- Holds the motor that turns a robot's head, and lets its belt be fitted and tightened.
- Datum: the head's upright axis; x toward the motor.
- Four standoffs with M5 threads end above it at (62, ±36) and (92, ±36).
- The motor hangs below: 0.44 kg, 22 boss, M3 threads on a 28 circle.
- Working centre distance to the belt wheel: 86.7. The motor must move 4 toward the wheel to slip the belt on, and 2 away to tighten it.
- Belt pull: 6 N m on a 38.2 radius, 157 N.
- Keep clear of a nut of radius 29 on the axis, and of a wall at x = 127.
- Inside a closed column, dry. Fifteen a year.

The belt needs the whole motor to slide, so the plate moves and the standoffs stay. Four slots, 5.5 wide with 6 of travel, give 4 inward and 2 outward; their middles sit 1 beyond the standoffs for that reason. Screws with washers clamp the plate where the belt is tight.

It is laser cut from 4 mm 5052-H32 and tumbled, with no folds. The four screws stand well outside the motor, at ±36, so 157 N of belt pull can't twist it.

The motor's boss sits in a 22.4 hole at x = 86.7, with two M3 screws at ±14. The outline runs from x = 52 to 112. Slid fully in, its edge is at 48, which leaves 19 to the nut; slid out, it reaches 114, short of the wall.

The part in CadQuery (millimetres):

```python
"""Pan motor plate. It slides in its slots: in, so that the belt goes over the wheel slack, and out, to tighten it."""

import cadquery as cq

CLEAR = {3: 3.4, 4: 4.5, 5: 5.5, 6: 6.6, 8: 9}
PAN_MOTOR_X = 86.7
PAN_PLATE_T = 4
PAN_STANDOFFS = [(x, y) for x in (62, 92) for y in (-36, 36)]
PAN_SLACKEN, PAN_TAKE_UP = 4, 2  # the motor's plate slides so far toward the wheel, and away from it
HEAD_MOTOR_PCD = 28
HEAD_MOTOR_BOSS = 22


result = (
    cq.Workplane("XY")
    .polyline([(52, -45), (102, -45), (112, -20), (112, 20), (102, 45), (52, 45)])
    .close()
    .extrude(PAN_PLATE_T)
    .edges("|Z")
    .fillet(6)
    .faces(">Z")
    .workplane(origin=(0, 0, PAN_PLATE_T))
    .pushPoints([(x + (PAN_SLACKEN - PAN_TAKE_UP) / 2, y) for x, y in PAN_STANDOFFS])
    .slot2D(PAN_SLACKEN + PAN_TAKE_UP + CLEAR[5], CLEAR[5])
    .cutThruAll()
    .pushPoints([(PAN_MOTOR_X, 0)])
    .hole(HEAD_MOTOR_BOSS + 0.4)
    .pushPoints([(PAN_MOTOR_X, y) for y in (-HEAD_MOTOR_PCD / 2, HEAD_MOTOR_PCD / 2)])
    .hole(CLEAR[3])
)
```
